This cover shuts the back of a bread slicer and props its loading chute. Positions are (back, up) from the walls' front edge and the bench, in mm.

1. Walls: 492 apart inside. Their rear edges rise at 555 back to height 287, then run straight to (404, 540).
2. Brackets on the walls: M4 holes 227 either side of centre, heights 70 and 260, faces at 552.5 back.
3. Floor lip behind it, top at height 37.
4. Chute: underside at 45°, height = depth + 100.3; M4 countersunk screws 205 either side at (435, 535.5), into square weld nuts under the cover's flange. Its side flanges hang 25 down, 473 apart inside.
5. Someone leaning on the chute presses on the cover with up to 470 N at those screws.
6. A 370 W motor inside needs air; fingers stay out.
7. An M6 tensioning bolt, 163 left of centre at height 45.5, may poke out 17.
8. 1,000 a year.

Closing the back and propping the chute can be one sheet, since the slanted part of the wall line already leads up to the chute. I use 1.5 mm 304, laser cut and bent twice: upright, slanted, then a flange lying under the chute.

The slanted wall meets the chute nearly square, so it takes the 470 N almost along its own plane. The screws sit 26 mm from the last bend. Spread over a 468 mm wide flange, 470 x 26 gives about 70 MPa; close to the two screws it is higher, and that is to be tested. That flange is narrowed to 468 mm to pass between the chute's side flanges. Below, the cover is 490 mm wide and sits between the walls, 1 mm clear each side.

Seventeen slots of 6 x 90 mm give about 90 cm² for air, and 6 mm keeps a finger out. An 8 mm hole lets the tensioning bolt come through as the belt stretches. The 6.8 mm holes under the chute clear the countersunk cones.

The model, in FreeCAD:

```python
"""Rear cover. Closes the back; its top flange carries the chute."""

import math
import FreeCAD as App
import Part
from FreeCAD import Vector

HALF_W = 250
SIDE_T = 4
INSIDE = HALF_W - SIDE_T
SHEET_T, SHEET_BEND = 1.5, 1.5
RUBBER_H = 25
THIN_T = 1  # the floor's sheet
BASE = RUBBER_H + THIN_T
DEPTH = 555
KNEE = (DEPTH, 287)
EAR = (404, 540)
FLOOR_LIP = 12
LUG_HOLE = 19
LUG_X = INSIDE - LUG_HOLE
COVER_SCREW_Z = (70, 260)
COVER_Y, COVER_HALF, COVER_NECK, COVER_END = DEPTH - 1, 245, 234, 635
VENT, VENT_PITCH, VENTS, VENT_Z = (6, 90), 20, 17, 150
SLOPE, BED_Z = 45, 101
BED = App.Placement(Vector(0, 0, BED_Z), App.Rotation(Vector(1, 0, 0), SLOPE))
CHUTE = BED * App.Placement(Vector(0, 0, 1), App.Rotation())  # the chute's upper face, 1 mm above the surface that the loaf slides on to next
CHUTE_FLANGE = 25
CHUTE_SCREW = (205, 615)
FLUSH_CLEAR = 6.8
PULLEY_X = -240
PULLEY_RIM = 22
SMALL_HUB_L = 12
SMALL_RIM = 18
SEAT_T = 3
SEAT_Y = 435
MOTOR_H = 71
MOTOR_FEET = 112
MOTOR_FOOT_X = (45, 135)
MOTOR_FOOT_T = 9
JACK_T = 7
MOTOR_Z = BASE + SIDE_T + SEAT_T
MOTOR = (431, MOTOR_Z + MOTOR_H)
BELT_X = PULLEY_X + PULLEY_RIM / 2
MOTOR_X = BELT_X + SMALL_HUB_L + SMALL_RIM / 2
MOTOR_BOLTS = [(MOTOR_X + x, MOTOR[0] - SEAT_Y + y) for x in MOTOR_FOOT_X for y in (-MOTOR_FEET / 2, MOTOR_FEET / 2)]
JACK_X, JACK_Z = MOTOR_BOLTS[1][0], MOTOR_Z + MOTOR_FOOT_T + JACK_T / 2


def polar(start, length, angle):
    return start[0] + length * math.cos(math.radians(angle)), start[1] + length * math.sin(math.radians(angle))


def heading(start, end):
    return math.degrees(math.atan2(end[1] - start[1], end[0] - start[0]))


def yz(frame, a, b):
    point = frame.multVec(Vector(0, a, b))
    return point.y, point.z


def bent(half_width, thickness, radius, *points):
    """Bent sheet across x, whose metal lies left of the (y, z) points; radius is inside."""
    ways = [heading(a, b) for a, b in zip(points, points[1:])]
    turns = [(b - a + 180) % 360 - 180 for a, b in zip(ways, ways[1:])]
    others = [
        polar(p, thickness / math.cos(math.radians(turn / 2)), way + turn / 2 + 90)
        for p, way, turn in zip(points, [ways[0], *ways], [0, *turns, 0])
    ]
    outline = [Vector(-half_width, *p) for p in [*points, *reversed(others), points[0]]]
    sheet = Part.Face(Part.makePolygon(outline)).extrude(Vector(2 * half_width, 0, 0))
    for p, q, turn in zip(points[1:], others[1:], turns):
        for point, outer in ((p, turn > 0), (q, turn < 0)):
            corner = Vector(0, *point)
            edge = min(sheet.Edges, key=lambda e: e.CenterOfMass.distanceToPoint(corner))
            sheet = sheet.makeFillet(radius + thickness * outer, [edge])
    return sheet


def upright_slot(width, length, depth):
    """Slot along z, centred on the origin, that runs depth towards -y."""
    r = width / 2
    h = length / 2 - r
    a, b, c, d = Vector(-r, 0, -h), Vector(-r, 0, h), Vector(r, 0, h), Vector(r, 0, -h)
    outline = Part.Wire([
        Part.LineSegment(a, b).toShape(),
        Part.Arc(b, Vector(0, 0, h + r), c).toShape(),
        Part.LineSegment(c, d).toShape(),
        Part.Arc(d, Vector(0, 0, -h - r), a).toShape(),
    ])
    return Part.Face(outline).extrude(Vector(0, -depth, 0))


knee = (COVER_Y, KNEE[1])
way = heading(KNEE, EAR)
knee_height = CHUTE.inverse().multVec(Vector(0, *knee)).z
ridge = polar(knee, (-SHEET_T - knee_height) / math.sin(math.radians(way - SLOPE)), way)

cover = bent(
    COVER_HALF,
    SHEET_T,
    SHEET_BEND,
    (COVER_Y, BASE + FLOOR_LIP),
    knee,
    polar(ridge, SHEET_T / math.sin(math.radians(way - SLOPE)), way + 180),
    yz(CHUTE, COVER_END, -2 * SHEET_T),
)

# clears the chute's flanges
notch_frame = App.Placement(
    Vector(0, *polar(ridge, -CHUTE_FLANGE - 4, way)), App.Rotation(Vector(1, 0, 0), way - 90)
)
notches = [
    Part.makeBox(20, 200, 100, Vector(x, -100, 0)).transformed(notch_frame.toMatrix())
    for x in (-COVER_NECK - 20, COVER_NECK)
]

chute_holes = [
    Part.makeCylinder(FLUSH_CLEAR / 2, SHEET_T, Vector(x, CHUTE_SCREW[1], -2 * SHEET_T)).transformed(CHUTE.toMatrix())
    for x in (-CHUTE_SCREW[0], CHUTE_SCREW[0])
]

back = Vector(0, -1, 0)
back_holes = [
    Part.makeCylinder(2.5, SHEET_T, Vector(x, COVER_Y, z), back) for x in (-LUG_X, LUG_X) for z in COVER_SCREW_Z
]
vent = upright_slot(*VENT, SHEET_T)
back_holes += [vent.translated(Vector((i - (VENTS - 1) / 2) * VENT_PITCH, COVER_Y, VENT_Z)) for i in range(VENTS)]
# lets the jack bolt out as the belt stretches
back_holes.append(Part.makeCylinder(4, SHEET_T, Vector(JACK_X, COVER_Y, JACK_Z), back))

result = cover.cut(notches).cut(chute_holes).cut(back_holes)
Part.show(result)
```
